The wheel arm of a robot vacuum swings 25° on a fixed 3 mm h9 steel pin, dry and in dust, and this bearing sits between pin and arm. Taking the underside of the arm's plastic ear as datum, its seat is 5.2 mm at the mouth, narrows by 0.6° a side and is 24.6 mm deep, where a lip with a 3.8 mm hole closes it; a spring pulls the arm constantly with up to 31 N, 12.5 mm outside the mouth, and the wheel knocks with up to 60 N, 1 mm outside it. The bearing must stay in the ear by itself until the pin is fitted, without straining the ear, and 400,000 are needed a year.

Both loads act outside the ear, so they tilt the arm on its pin, and only length resists that. The bush fills the seat and adds a 1 mm head, 25.5 mm in all. The peak pressure from the spring is then about 2.7 MPa, which acetal carries dry.

The body follows the seat's taper with 0.03 mm of clearance. Six straight ribs run halfway up it. Because the seat narrows and the ribs do not, they bite only over their last 5 mm or so, with 0.1 mm of interference at the end. That holds the bush for transport and leaves the ear nearly unstressed. The 6 mm head stops it at the right depth.

It is injection moulded. A core this slim needs draft, so the bore is cored 0.1 mm small at both ends, narrowing toward the middle, and reamed straight to 3.1 mm. The pin then bears along the full length.

The part in CadQuery (millimetres):

```python
"""Pivot bush. The arm's bearing, pushed into the ear from below up to its head. Its bore is cored small, with draft, and then reamed straight. The ear's underside is at z = 27, and the seat runs up from there."""

import math
import cadquery as cq

DRAFT = 0.6  # degrees a side
LEAN = math.tan(math.radians(DRAFT))
LEAD_IN = 0.3
CRUSH_RIBS = 6
EYE_TOP = 52.6
EAR_UNDER, EYE_LIP = 27, 1  # the ear holds the whole length of its bush, since the spring pulls beside it and skews the arm
PIVOT_PIN_D, PIVOT_PLAY = 3, 0.1  # the robot's pivot pin, 3 h9, runs in the white bush
PIVOT_HEAD_D, PIVOT_FOOT = 6, 26  # the bush's head, under the ear, reaches to the tyre's middle plane
PIVOT_SEAT_D, PIVOT_SEAT_TOP, PIVOT_SEAT_PLAY, REAMING = 5.2, EYE_TOP - EYE_LIP, 0.03, 0.1
PIVOT_CRUSH, PIVOT_RIB = 0.1, 0.3  # the bush is pressed on V-shaped ribs only, halfway up its seat
PIVOT_MIDDLE = (PIVOT_FOOT + PIVOT_SEAT_TOP) / 2


def level(z):
    return cq.Workplane("XY", origin=(0, 0, z))


def cone(wide, narrow, foot, tip):
    """A cone with the radius wide at the height foot and narrow at the height tip."""
    way = cq.Vector(0, 0, 1 if tip > foot else -1)
    return cq.Workplane(obj=cq.Solid.makeCone(wide, narrow, abs(tip - foot), cq.Vector(0, 0, foot), way))


def boss(d, foot, tip):
    """Drafted round boss or cored hole: d at the height foot, narrowing toward the height tip."""
    return cone(d / 2, d / 2 - abs(tip - foot) * LEAN, foot, tip)


def bore(d, mouth, floor, lead_in):
    """Straight hole from the height mouth to the height floor, with a chamfer at the mouth."""
    way = 1 if floor > mouth else -1
    hole = level(mouth).circle(d / 2).extrude(floor - mouth)
    return hole.union(cone(d / 2 + lead_in, d / 2, mouth, mouth + way * lead_in))


cored = False

tip, running = PIVOT_SEAT_TOP - 0.1, PIVOT_PIN_D + PIVOT_PLAY
crest = (PIVOT_SEAT_D + PIVOT_CRUSH) / 2 - (PIVOT_MIDDLE - EAR_UNDER) * LEAN

bush = boss(PIVOT_SEAT_D - PIVOT_SEAT_PLAY, EAR_UNDER, tip).faces(">Z").edges().chamfer(LEAD_IN)

# Straight crush ribs grow out of the taper, and keep the bush in the ear until the robot's pin is fitted
ribs = (
    level(EAR_UNDER)
    .polarArray(crest - PIVOT_RIB, 180 / CRUSH_RIBS, 360, CRUSH_RIBS)
    .polygon(4, 2 * PIVOT_RIB)
    .extrude(PIVOT_MIDDLE - EAR_UNDER)
)
bush = bush.union(ribs).union(boss(PIVOT_HEAD_D, EAR_UNDER, PIVOT_FOOT))

for mouth, way in ((PIVOT_FOOT, 1), (tip, -1)):
    bush = bush.cut(bore(running, mouth, mouth + way * LEAD_IN if cored else PIVOT_MIDDLE, LEAD_IN))
    bush = bush.cut(boss(running - REAMING, mouth, PIVOT_MIDDLE))

result = bush
```
